Inside an animatronic dinosaur's head, one crosswise part carries both eyes and the eyelid motor and gives the soft face its shape. Heights are from eye level, widths from the middle. The eyes are held by M5 screws at ±94 mm. The lid motor's shaft lies 19 mm below, with a 12 mm boss and M3 screws at ±15.5 mm. A 30 mm square tube meets the rear at -110. In front, an 8 mm lip rod ends at ±107, height -122, and a 4.76 mm web stands 10 to 15 mm left of the middle, from -128 to -56. The face's inner wall passes through ±122 at -90, ±113 at -4, ±80 at +48, ±40 at +73 and 0 at +82. A 7 mm cable must pass on the right. As the jaw shuts, the sides of the mouth's soft lining, 77 to 85 mm from the middle, rise to -120 in the part's plane. The jaw's drive pulls on the web with 270 N. Build 12 a year, for outdoors.

Everything here meets in one plane, so a single flat plate can place it all: S235, 4.76 mm thick, laser cut and galvanised with the head's frame. Cutting eye, motor and screw holes in one run keeps the lids' linkage true without a jig.

The outline follows the face's inner wall, 244 mm wide and 210 mm high over the arch, so the foam rests on the plate's edge. Two outer legs reach down to -128 and give the lip rod's ends something to be welded to. A middle tongue, 60 mm wide and down to -130, covers the end of the square tube. Between them the lower edge steps up by 20 mm, to -108, and so clears the mouth's lining by 12 mm.

The holes are 5.5 mm for the eyes, 3.4 mm for the motor's screws and 12.4 mm for its boss. Two 50 mm windows at ±62 mm save weight, and the right one passes the cable. A third, of 44 mm, lies above the motor.

The part in CadQuery (millimetres):

```python
"""Eye plate, drawn upright as seen from the front.

x runs to the animal's left and y up from the floor, with eye level at y = 3480; z = 0 is the rear face.
EYE and SKULL_ROOM are in the animal's own axes: x to its left, y toward its rear, z up from the floor.
"""

import math
import cadquery as cq

EYE = cq.Vector(94, -5786, 3480)  # centre of the left eye; its lid turns about y
BLINK = 60


def cos(degrees):
    return math.cos(math.radians(degrees))


def between(rows, s):
    """Straight from row to row, by their first column."""
    k = min(max(sum(r[0] <= s for r in rows) - 1, 0), len(rows) - 2)
    t = (s - rows[k][0]) / (rows[k + 1][0] - rows[k][0])
    return [a + (b - a) * t for a, b in zip(rows[k][1:], rows[k + 1][1:])]


SKULL_ROOM = [(-6140, 36, 3270, 3292), (-6105, 70, 3280, 3372), (-6040, 86, 3300, 3458), (-5950, 96, 3345, 3520), (-5850, 108, 3365, 3544), (-5785, 113, 3385, 3558),
              (-5745, 122, 3390, 3562), (-5720, 122, 3390, 3562), (-5660, 112, 3380, 3556), (-5480, 112, 3370, 3548)]
SKULL_ARCH = [(1, 0), (0.93, 0.5), (0.66, 0.8), (0.33, 0.95)]  # its corners from the shoulder up, in parts of the half width and the rise


def skull_section(y, bottom):
    half, shoulder, top = between(SKULL_ROOM, y)
    left = [(half, bottom), *((half * a, shoulder + (top - shoulder) * b) for a, b in SKULL_ARCH)]
    return [(x, y, z) for x, z in (*left, (0, top), *((-x, z) for x, z in left[::-1]))]


T5 = 4.76
CLEARANCE = {3: 3.4, 4: 4.5, 5: 5.5, 6: 6.6, 8: 9, 10: 11, 12: 13.5, 14: 15.5, 16: 17.5, 20: 22}

EYE_PLATE_Y = -5730
LID_ARM = 22
LID_MOTOR_Z = EYE.z - LID_ARM * cos(BLINK / 2)
LID_MOTOR = dict(d=37, length=72, screws=31, boss=12, shaft=6)

arch = [(x, z) for x, _, z in skull_section(EYE_PLATE_Y, 3352)]
under = [(-97, 3352), (-97, 3372), (-30, 3372), (-30, 3350), (30, 3350), (30, 3372), (97, 3372), (97, 3352)]

result = (
    cq.Workplane("XY")
    .polyline(arch + under).close()
    .pushPoints([(0, LID_MOTOR_Z)]).circle((LID_MOTOR["boss"] + 0.4) / 2)
    .pushPoints([(s * LID_MOTOR["screws"] / 2, LID_MOTOR_Z) for s in (1, -1)]).circle(CLEARANCE[3] / 2)
    .pushPoints([(s * EYE.x, EYE.z) for s in (1, -1)]).circle(CLEARANCE[5] / 2)
    .pushPoints([(0, 3522)]).circle(44 / 2)
    .pushPoints([(-62, 3420), (62, 3420)]).circle(50 / 2)
    .extrude(T5)
)
```
